Background: a driven wheel of a 60 g toy car, pushed on its axle by a child's thumb. This part joins the soft tyre to the axle. Distances run outward from the outer face of the steel plate in which the axle turns.

- Axle: plain 2 mm steel wire, ending at 6.9 mm when centred.
- The wheel must end up 0.2 to 0.3 mm clear of the plate, without the child measuring anything.
- Tyre: elastomer, from 3.0 to 11.7 mm, 28 mm outside. Its free bore is 23.7 mm at the inner end, narrows slightly, and steps down to 19.8 mm at 8.9 mm. It wants about 3% of stretch and a stop at its inner edge.
- Torque up to 1.3 N mm, all of it on one wheel at worst.
- Pressing on: no more than about 40 N.
- 200,000 a year.

The gap to the plate has to set itself, so the hub is blind. Its bore is 6.65 mm deep, and when the axle bottoms, the hub's nose stands 0.25 mm off the plate.

I mould the rim in ABS. A plain bore could not hold a thumb-force fit on 2 mm wire within moulding tolerance. The bore is therefore 2.06 mm, with three narrow crush ribs 2 mm long on a 1.9 mm circle. They should go on with about 30 N, which holds 30 N × 1 mm = 30 N mm against the 1.3 needed. A funnel at the mouth guides the wire in.

The tyre's seat is 24.4 mm across and steps to 20.4, which gives the 3% stretch. A flange of 25.4 mm stops its inner edge. Three spokes 3 mm wide join hub and dish, each with a 1 mm rib behind it, so the walls there stay thin. The hub's outer end needs a core of its own: left solid beyond the bore, it would be a plug 3.5 mm long and about 6 mm across, among walls of 1 to 1.3 mm, which cools last and will sink or hold a void. The hub's outer face therefore has a pocket 3.4 mm across and 2.2 mm deep, which leaves 1.3 mm over the axle's end and about 1.5 mm around the pocket.

CAD program (build123d, mm):

```python
"""Front rim. z runs outward from the flange's inner face, which lies 2.1 mm outside the plate's outer face.

In FRONT, "inner" and "cheek" are the distances of those two faces from the car's middle."""

from math import radians, tan
from build123d import *

AXLE_D = 2
BORE_PLAY = 0.06  # of the plain wire in the hub
RIBS, RIB_GRIP, RIB_ARC, RIB_RAMP = 3, 0.1, 8, 0.5  # narrow crush ribs in that bore are so much tighter than the wire
AXLE_BORE = AXLE_D + BORE_PLAY
HUB_RIB_L = 2
FRONT = dict(d=28, inner=17.2, axle=44, cheek=15.1, play=0.25, face_d=20.4, dish_d=16.4, dish=2.5, window_d=14.4, hub_d=6.4, spoke=3, phase=174)
WHEEL_W = 9.6
RIM_RECESS, RIM_CHAMFER, RIM_WALL, RIM_WEB = 0.3, 0.6, 1, 1.3
FLANGE_T, FLANGE_H = 0.9, 0.5
TREAD_T = 1.8
DISH_LEAN, HUB_RECESS, HUB_CHAMFER, WINDOW_R, SPOKES = 1, 1, 0.55, 1, 3
BOSS_D, BOSS_NOSE_D, BORE_FUNNEL = 4.6, 3.6, 1.4  # the hub's inner end
HUB_POCKET_D = 3.4  # cores out the hub's outer end, which would sink if solid
SPOKE_RIB_T, SPOKE_RIB_H = 1, 3
DRAFT, LEAD_IN = 1, 0.3
SLANT = tan(radians(DRAFT))


def outline(corners):
    """A face through (x, y) or (x, y, corner radius)."""
    with BuildSketch(mode=Mode.PRIVATE) as sketch:
        with BuildLine():
            Polyline(*[c[:2] for c in corners], close=True)
        make_face()
        for x, y, radius in (c for c in corners if len(c) > 2 and c[2]):
            fillet(sketch.vertices().sort_by_distance((x, y, 0))[0], radius)
    face = sketch.sketch_local.face()
    return face if face.normal_at().Z > 0 else -face


def mirrored(half):
    """A whole outline from the half that has x >= 0."""
    return [*half, *[(-x, *rest) for x, *rest in reversed(half) if x]]


def bore_ribs(shaft, start, length):
    """The ribs in a bore for a shaft of that diameter, which enters along +z over their ramps."""
    bore, crest, ramp = (shaft + BORE_PLAY) / 2, (shaft - RIB_GRIP) / 2, start - RIB_RAMP
    with BuildPart(mode=Mode.PRIVATE) as ribs:
        with BuildSketch(Plane.XZ):
            add(outline([(bore + 0.1, ramp), (bore, ramp), (crest, start), (crest, start + length), (bore + 0.1, start + length)]))
        rib = revolve(axis=Axis.Z, revolution_arc=RIB_ARC, mode=Mode.PRIVATE)
        with PolarLocations(0, RIBS):
            add(rib)
    return ribs.part


def rim_levels(wheel):
    """The rim's outer face, and the outer and inner face of its spokes."""
    face = WHEEL_W - RIM_RECESS
    return face, face - wheel["dish"], face - wheel["dish"] - RIM_WEB


def tyre_seat(wheel, stretch=0.0):
    """The stepped seat that rim and tyre share, from the flange outward."""
    face, web, _ = rim_levels(wheel)
    barrel, lip = (wheel["d"] / 2 - TREAD_T) * (1 - stretch), wheel["face_d"] / 2 * (1 - stretch)
    return [(barrel, FLANGE_T), (barrel - SLANT * (web - FLANGE_T), web, 0.5), (lip + SLANT * (face - RIM_CHAMFER - web), web, 0.3), (lip, face - RIM_CHAMFER)]


wheel = FRONT

face, web, back = rim_levels(wheel)
barrel, hub, top = wheel["d"] / 2 - TREAD_T, wheel["hub_d"] / 2, face - HUB_RECESS
nose, bore_end = wheel["cheek"] + wheel["play"] - wheel["inner"], wheel["axle"] / 2 - wheel["inner"]
dish_foot, groove = wheel["dish_d"] / 2 - DISH_LEAN, wheel["face_d"] / 2 - RIM_WALL
pocket_floor = bore_end + RIM_WEB  # leaves a web over the axle's end
with BuildPart() as part:
    with BuildSketch(Plane.XZ):
        add(outline([
            (barrel - RIM_WALL, 0), (barrel + FLANGE_H, 0), (barrel + FLANGE_H, FLANGE_T), *tyre_seat(wheel), (wheel["face_d"] / 2 - RIM_CHAMFER, face),
            (wheel["dish_d"] / 2, face, 0.3), (dish_foot, web), (hub, web),
            (hub - 0.15, top - HUB_CHAMFER), (hub - 0.15 - HUB_CHAMFER, top),
            (HUB_POCKET_D / 2, top), (HUB_POCKET_D / 2 - SLANT * (top - pocket_floor), pocket_floor, 0.3), (0, pocket_floor),
            (0, bore_end), (AXLE_BORE / 2, bore_end), (AXLE_BORE / 2, nose + BORE_FUNNEL), (AXLE_BORE / 2 + LEAD_IN, nose),
            (BOSS_NOSE_D / 2, nose), (BOSS_D / 2, nose + 1), (BOSS_D / 2 + SLANT * (back - nose), back, 0.5),
            (dish_foot + RIM_WALL, back), (groove - 0.6, web + 1.2, 0.25), (groove - 0.05, web + 1.2, 0.25), (groove, back),  # cores out the lip
            (barrel - RIM_WALL - SLANT * back, back, 0.3)]))
    revolve(axis=Axis.Z)
    # three windows leave three spokes
    with BuildSketch(Plane.XY.offset(back)) as windows:
        Circle(wheel["window_d"] / 2 - 0.05)
        Circle(hub + 0.05, mode=Mode.SUBTRACT)
        with PolarLocations(0, SPOKES):
            Rectangle(wheel["d"], wheel["spoke"], align=(Align.MIN, Align.CENTER), mode=Mode.SUBTRACT)
        fillet([v for v in windows.vertices() if Vector(v.X, v.Y).length > hub + 1], WINDOW_R)
    extrude(amount=RIM_WEB, mode=Mode.SUBTRACT)
    # a rib behind each spoke
    with BuildPart(mode=Mode.PRIVATE) as rib:
        with BuildSketch(Plane.YZ.offset(BOSS_NOSE_D / 2)):
            add(outline(mirrored([(SPOKE_RIB_T / 2, back - SPOKE_RIB_H), (SPOKE_RIB_T / 2 + SLANT * SPOKE_RIB_H / 2, back)])))
        extrude(amount=dish_foot + RIM_WALL - 0.1 - BOSS_NOSE_D / 2)
    with PolarLocations(0, SPOKES):
        add(rib.part)
    add(bore_ribs(AXLE_D, bore_end - HUB_RIB_L, HUB_RIB_L))

result = part.part
```
